Close the service opening in the side of a gantry truck, behind which a servo motor stands. Seen from outside, the opening is 165 mm wide and 230 mm high with 20 mm corner radii. From its centre, four M5 threads lie at ±90.5 mm across and ±85 mm up. The motor's power cable, 10 mm, and encoder cable, 8 mm, must leave through the cover by M22 cable glands, in the upper right part of the opening; each gland's head is 30 mm wide. Grinding dust and spatter hit the truck in daily use, and a fitter takes the cover off to reach the motor. It carries nothing but its own weight and the cables' pull. Two hundred a year.

This is a dust cover with two cables through it, so a flat sheet is enough. It is laser cut from 2 mm DC01 and powder coated, with no bends.

It laps the opening by 15 mm all round, which makes it 195 x 260 mm and puts the four screws inside the lap. Their holes are 5.5 mm, for M5. The two gland holes are 22.5 mm, 57.5 mm right of centre and 26 and 74 mm above it. Their spacing of 48 mm leaves 18 mm between the 30 mm heads for a spanner. Both nuts also stay within the opening, so they do not foul the truck's side plate. The outer corners are rounded to 8 mm. At about 0.8 kg, one hand can hold the hatch while the screws go in.

CAD program (CadQuery, mm):

```python
"""Motor hatch, its inner face on z = 0. Seen from outside, x runs to the right from the truck's middle and y is the height above the floor; the opening's centre is at (27.5, 505)."""

import cadquery as cq

CLEAR = {3: 3.4, 4: 4.5, 5: 5.5, 6: 6.6, 8: 9, 10: 11, 12: 13.5, 16: 17.5}
sheet = 2
hatch, hatch_lap, hatch_glands = (-55, 110, 390, 620), 15, [(85, 531), (85, 579)]  # to the travel motor

hatch_screws = [(y, z) for y in (hatch[0] - 8, hatch[1] + 8) for z in (hatch[2] + 30, hatch[3] - 30)]

result = (
    cq.Workplane("XY")
    .moveTo((hatch[0] + hatch[1]) / 2, (hatch[2] + hatch[3]) / 2)
    .rect(hatch[1] - hatch[0] + 2 * hatch_lap, hatch[3] - hatch[2] + 2 * hatch_lap)
    .extrude(sheet)
    .edges("|Z")
    .fillet(8)
    .faces(">Z")
    .workplane(origin=(0, 0, 0))
    .pushPoints(hatch_screws)
    .hole(CLEAR[5])
    .pushPoints(hatch_glands)
    .hole(22.5)
)
```
